Crews change a drone's camera by hand. This ring stays on the camera and clamps it to the aircraft's socket. Datum: the socket's lower face, z up, in mm; angles seen from above, locked.
- Socket: 38 across, three lugs out to 42.4, z 0 to 2.6, each 40° wide, at 30°, 150° and 270°. Two stops out to 41.8, z 0 to 4.5, each 8° wide, at 251° and 339°, end the ring's turn.
- Camera: also 38 across; three flange lugs to 42.4, z -2.2 to -0.1, each 84° wide, at 20°, 140° and 260°. Three stops out to 42, z -3.9 to -2.2, each 9° wide, at 55°, 175° and 295°, end the ring's turn when the camera is off the aircraft. A retaining clip 42 across lies at z -4.3 and keeps the ring on.
- It opens with a 50° turn anticlockwise, by wet or gloved fingers.
- At 90° a sprung button, 7 wide, z 5 to 9.8, reaches out to radius 23.3 and must block the turn. Its thumb piece sticks out further above z 8.4 and must pass freely.
- A plate lies above z 10.
- Load: 64 N in a hard landing.
- 20,000 a year.

The ring has to hook over the socket's lugs and under the camera's flange. So it is a band, 47 mm outside and 43 mm inside, with two sets of three inward lugs. The upper set is 30° wide and 2.2 mm thick, the lower 60° and 1.8 mm. These widths leave the 50° turn between the stops. They alternate round the ring, so both mould halves can reach between them and no slide is needed.

With 64 N on three lugs, each upper one carries 21 N over 11 × 2.2 mm, under 1 MPa in shear. When locked, each lower one overlaps the camera's flange by about 22°, or 8 × 1.8 mm, and sees 1.5 MPa. Glass-filled nylon has ample strength and suits a part that is handled wet.

A notch 7.3 mm wide in the upper edge takes the button and locks the ring. Beside it the edge is cut down over about 60°, so that the thumb piece passes during the 50° turn. The ring is 13.7 mm high, which leaves 0.3 mm under the plate and gives fingers something to hold. Fine upright grooves add grip and follow the mould's draw.

The part in FreeCAD (millimetres):

```python
"""Lock ring. The socket's lower face, z = 0 in the brief, lies at z = 218 here."""

from math import radians, sin, tan

import FreeCAD as App
import Part
from FreeCAD import Vector

DRAFT = 1.0
COUPLING_Z = 218
RING_D, RING_BORE, RING_Z, RING_TOP, RING_TURN, LUG_ANGLES = 47, 43, 214, 227.7, 50, (30, 150, 270)
RING_LUG = 60
THUMB_Z = 226.4  # underside of the release button where it passes over the ring
RELEASE_W = 7
RELEASE_Z = 223
HOUSING_D = 38
ORIGIN, Z_AXIS = Vector(0, 0, 0), Vector(0, 0, 1)


def span(x0, x1, y0, y1):
    return [(x0, y0), (x1, y0), (x1, y1), (x0, y1)]


def spun(profile, arc=360, start=0):
    """A profile of (radius, place along the axis) corners, revolved."""
    points = [Vector(r, 0, z) for r, z in profile]
    face = Part.Face(Part.makePolygon(points + points[:1]))
    return face.revolve(ORIGIN, Z_AXIS, arc).rotated(ORIGIN, Z_AXIS, start)


def lugs(r0, r1, z0, z1, width, turn=0):
    return [spun(span(r0, r1, z0, z1), arc=width, start=angle + turn - width / 2) for angle in LUG_ANGLES]


inner, lug_z = HOUSING_D / 2 + 0.4, COUPLING_Z + 2.6
lean = tan(radians(DRAFT))
height = RING_TOP - RING_Z

lock = Part.makeCone(RING_D / 2, RING_D / 2 - height * lean, height, Vector(0, 0, RING_Z))
lock = lock.cut(Part.makeCone(RING_BORE / 2, RING_BORE / 2 + height * lean, height, Vector(0, 0, RING_Z)))

relief = [(inner, RING_Z), (RING_BORE / 2 + 0.35, RING_Z), (RING_BORE / 2 + 0.2, lug_z), (inner, lug_z)]  # draft for the core under each lug
lock = lock.cut([spun(relief, arc=34, start=angle - 17) for angle in LUG_ANGLES])

lock = lock.multiFuse(
    lugs(inner, RING_BORE / 2 + 0.6, RING_Z, RING_Z + 1.78, RING_LUG, 60)
    + lugs(inner, RING_BORE / 2 + 0.6, lug_z, lug_z + 2.2, 30)
).removeSplitter()

# grip grooves, left out around the release
grip_r, grip_z = (RING_D + 0.9) / 2, RING_Z + 2
grip_h = RING_TOP - grip_z
groove = Part.makeCone(0.9, 0.9 + grip_h * lean, grip_h, Vector(grip_r, 0, grip_z))
grip_angles = [5 + 10 * k for k in range(36)]
lock = lock.cut([
    groove.rotated(ORIGIN, Z_AXIS, angle)
    for angle in grip_angles
    if grip_r * sin(radians(angle)) < RING_D / 2 - 1
])

# release slot, widening upwards
slot_z, slot_y = RELEASE_Z - 0.2, RING_D / 2 - 4
low = (RELEASE_W + 0.3) / 2
high = low + (RING_TOP - slot_z) * lean
slot = Part.Face(Part.makePolygon([
    Vector(-low, slot_y, slot_z),
    Vector(low, slot_y, slot_z),
    Vector(high, slot_y, RING_TOP),
    Vector(-high, slot_y, RING_TOP),
    Vector(-low, slot_y, slot_z),
])).extrude(Vector(0, 8, 0))
lock = lock.cut(slot)

lock = lock.cut(spun(span(RING_BORE / 2 - 1, RING_D / 2 + 1, THUMB_Z - 0.3, RING_TOP), arc=RING_TURN + 10.5, start=79.5 - RING_TURN))

result = lock.removeSplitter()
Part.show(result)
```
